The control panel of a grinding machine hangs on an arm that the operator swings by hand through 55°, and this upright pin is the arm's hinge. From the hinge's mid-plane, two fixed lugs with 20 mm reamed holes reach from 37.05 to 49.05 mm above and below; between them turns the arm's knuckle, 74 mm high with a 20 mm hole, which is open from 21 mm above to 21 mm below the mid-plane so that cables can pass beside the pin. Arm and panel weigh about 35 kg, taken at 391 mm from the pin, and rest on the lower lug over a spring washer of 21 mm bore; the pin is put in from above, under a rubber boot that leaves 66 mm over the mid-plane, and 20 are needed a year.

Only the knuckle should turn, so the pin is held fast in one lug and runs free everywhere else. Its upper 12 mm measure 20.04 mm and are pressed into the top lug. The rest is 19.95 mm, which drops through knuckle and lower lug without force and leaves 0.05 mm for turning. A 1 mm chamfer finds the holes.

A head of 24 mm diameter, 4 mm thick, stops the pin at its depth and keeps it from falling through if the press fit should loosen. It ends 53 mm above the mid-plane, well under the boot. The lower end is flush with its lug.

The panel's weight tips the arm with 343 N x 0.391 m = 134 N m. Over the 86 mm between the lugs' middles this is 1.56 kN at each. With about 15 mm from there to the knuckle's bearing, the pin bends with 1,560 x 15 / 780 mm³ = 30 MPa, an easy load for C45 turned from bar.

The part in OpenSCAD (millimetres):

```openscad
// Arm pin.

$fn = 96;

PLAY = 0.05;  // running fits
ARM_TUBE = 74;
ARM_PIN_D = 20;
LUG_T = 12;

LUG_Z = ARM_TUBE / 2 + PLAY;
LEAD = 1;  // chamfer at the shaft's ends

shaft_r = (ARM_PIN_D - PLAY) / 2;
seat_r = (ARM_PIN_D + 0.04) / 2;
head_r = (ARM_PIN_D + 4) / 2;
bottom = -LUG_Z - LUG_T;
top = LUG_Z + LUG_T + 4;

rotate_extrude()
    polygon([
        [0, bottom],
        [shaft_r - LEAD, bottom],
        [shaft_r, bottom + LEAD],
        [shaft_r, LUG_Z],
        [seat_r, LUG_Z],
        [seat_r, LUG_Z + LUG_T],
        [head_r, LUG_Z + LUG_T],
        [head_r, top - LEAD],
        [head_r - LEAD, top],
        [0, top]
    ]);
```
